Guide a soft 1.6 mm PTFE tube on a lift slide: it rises from a hanging loop, and must leave level and forward toward the needle without kinking or slipping.

The slide's rear face is y = 0 (y to the back), x = 0 its middle, z = 0 the middle of its bearing block. Its front face is y = -32 and its left side, with a 1.2 mm sheet flag on it, x = -14.2; the slide itself ends at x = -13. At this depth it spans z = -26 to -14. An M3 thread enters that side at y = -27.5, z = -20.

The tube arrives from below at y = -30.5 and leaves at z = -13. It passes a fixed guard wall, y = -39 to -40.2, through a vertical slot from x = -27.5 to -21.5, and must not rub there. The guard's side wall is at x = -33.

The slide travels 70 mm up and down. 150 a year.

The tube has to turn a right angle and cross a narrow slot, with only one thread to hold the guide. Acetal is smooth against PTFE and mills well in small numbers.

The body lies on the flag. A lug reaches 3 mm across the slide's front face, so the single screw can't let the guide rotate.

The outer face has an open groove, 1.6 mm wide and 2.5 deep, into which the tube is laid from the side. It bends on a 10 mm radius, six tube diameters.

The screw's recess, 9.2 mm across and 1 deep, overlaps the groove. A large washer in it presses the tube by 0.1 mm: enough to hold it, without closing its bore.

In front, a nose 4 mm wide passes the 6 mm slot with 1 mm on each side. It ends at y = -45, beyond the guard wall. A 1.7 mm eye in its tip keeps the tube off the slot's metal edges.

The part in CadQuery (millimetres):

```python
"""Tube guide. Origin as the slide's. It lies on the flag, a lug against the slide's front clocks it, and an eye in its nose leads the tube out through the guard wall."""

import math

import cadquery as cq

STEEL = 1.2  # stainless sheet; also its inside bend radius
CLEAR = {2: 2.4, 3: 3.4, 4: 4.5, 5: 5.5, 10: 10.5}
RAIL_12, RAIL_9 = (12, 8, 25, 4.5, 13, 27, 45.4, 20, 20, 3.5), (9, 6.5, 20, 3.5, 10, 20, 28.9, 10, 15, 3)
BEAM_Y = 186
CARRIAGE_T = 8
STAGE_Z = 120
STAGE_Y = BEAM_Y - RAIL_12[4] - CARRIAGE_T
SLIDE_LOW = 39
Z_POSE = 25
SLIDE_W = 26
SLIDE_DEPTH = 32
SLIDE_Z = (-26, -14, 10)
ARM_SCREW_Y = (-4.5, -27.5)
ARM_SCREW_Z = (SLIDE_Z[0] + SLIDE_Z[1]) / 2
GUIDE_X, GUIDE_Y, GUIDE_Z, GUIDE_NOSE, GUIDE_LUG = -26.5, (-45, -21), (-26, -9.5), (4, 8), 3  # from the slide's origin; the nose's width and length
GUIDE_ENTRY = -30.5
GUIDE_R = 10
GUIDE_GROOVE = 2.5
GUIDE_SINK = (9.2, 1)
TIP_Z = 128
NEEDLE_RISE = 43
LINER_D = 1.6
PIVOT_Y = 88
PIVOT_Z = TIP_Z + NEEDLE_RISE  # height of the needle's pivot, at which the tube leaves the guide
GUIDE_TUBE_X = GUIDE_X + GUIDE_GROOVE - LINER_D / 2


def block(x, y, z):
    return cq.Workplane().box(x[1] - x[0], y[1] - y[0], z[1] - z[0], centered=False).translate((x[0], y[0], z[0]))


PIVOT_ON_SLIDE = (PIVOT_Y - STAGE_Y + RAIL_9[4], PIVOT_Z - STAGE_Z - SLIDE_LOW - Z_POSE)


def guide_groove():
    """The tube's way in its guide: up, round a quarter of a circle, and forward at the pivot's height."""
    y, z = GUIDE_ENTRY - GUIDE_R, PIVOT_ON_SLIDE[1] - GUIDE_R
    low = GUIDE_Z[0] - LINER_D
    outer, inside = GUIDE_R + LINER_D / 2, GUIDE_R - LINER_D / 2
    diagonal = math.sqrt(0.5)
    return (
        cq.Workplane("YZ", origin=(GUIDE_X, 0, 0))
        .moveTo(y + outer, low)
        .lineTo(y + outer, z)
        .threePointArc((y + outer * diagonal, z + outer * diagonal), (y, z + outer))
        .threePointArc((y - LINER_D / 2, z + GUIDE_R), (y, z + inside))
        .threePointArc((y + inside * diagonal, z + inside * diagonal), (y + inside, z))
        .lineTo(y + inside, low)
        .close()
        .extrude(GUIDE_GROOVE)
    )


(front, back), (width, length), flag = GUIDE_Y, GUIDE_NOSE, -SLIDE_W / 2 - STEEL
inner = GUIDE_LUG - SLIDE_W / 2
screw = cq.Workplane("YZ", origin=(GUIDE_X, ARM_SCREW_Y[1], ARM_SCREW_Z))
tube = cq.Workplane("XZ", origin=(GUIDE_TUBE_X, front, PIVOT_ON_SLIDE[1]))

guide = (
    block((GUIDE_X, inner), GUIDE_Y, GUIDE_Z)
    .edges("|X")
    .fillet(2)
    .cut(block((flag, inner), (-SLIDE_DEPTH, back), GUIDE_Z))
    .cut(block((GUIDE_X + width, inner), (front, front + length), GUIDE_Z))
    .cut(guide_groove())
    .cut(screw.circle(CLEAR[3] / 2).extrude(flag - GUIDE_X))
    .cut(screw.circle(GUIDE_SINK[0] / 2).extrude(GUIDE_SINK[1]))
    .cut(tube.circle((LINER_D + 0.1) / 2).extrude(-(GUIDE_ENTRY - GUIDE_R - front)))
)

result = guide
```
